In a drone's rotor motor the shaft turns in two ball bearings. Something must keep their inner rings apart while a screw at the shaft's end clamps them.

- Shaft journal: 12.01 mm.
- Bearings: 12 x 24 x 6 mm. The facing sides of the inner rings are 15 mm apart, and their shoulders are 15.8 mm across.
- Outer rings and seals stand still and must not be touched.
- A spring loads the outer rings, so it takes up small errors of length.
- Clamping force about 1 kN, plus 150 N of rotor lift.
- Up to 4,500 rpm.
- Needed: 400 a year.

A plain sleeve does this, turned from 6061 and faced at both ends. It is 15 mm long. The spring on the outer rings forgives small errors of length, so sleeves need not be matched to their motors; the faces must be parallel, or the rings would tilt.

The bore is 12.1 mm and slides over the journal with 0.09 mm to spare. The outside is 15 mm, which keeps it 0.4 mm inside the edge of the rings' shoulders and off the seals. Chamfers of 0.3 mm leave about 36 mm² of face, so 1.15 kN presses with 32 MPa. Aluminium carries that easily.

The model, in build123d:

```python
"""Shaft spacer."""

from build123d import *

BEARING_BORE = 12
BEARING_W = 6
BEARING_ZS = (0, 21)
BELL_NOSE = 15


def half_section(*corners):
    """The section of a turned piece; a corner is (diameter, z) or (diameter, z, chamfer)."""
    with BuildSketch(Plane.XZ) as section:
        Polygon(*[(corner[0] / 2, corner[1]) for corner in corners], align=None)
        for d, z, *edge in corners:
            if edge:
                chamfer(section.vertices().sort_by_distance((d / 2, z, 0))[0], edge[0])
    return section.sketch


outer = BELL_NOSE
bore = BEARING_BORE + 0.1
length = BEARING_ZS[1] - BEARING_W
edge = 0.3

with BuildPart() as piece:
    broken = (edge,) if edge else ()
    revolve(half_section((bore, 0, *broken), (outer, 0, *broken), (outer, length, *broken), (bore, length, *broken)), Axis.Z)

result = piece.part
```
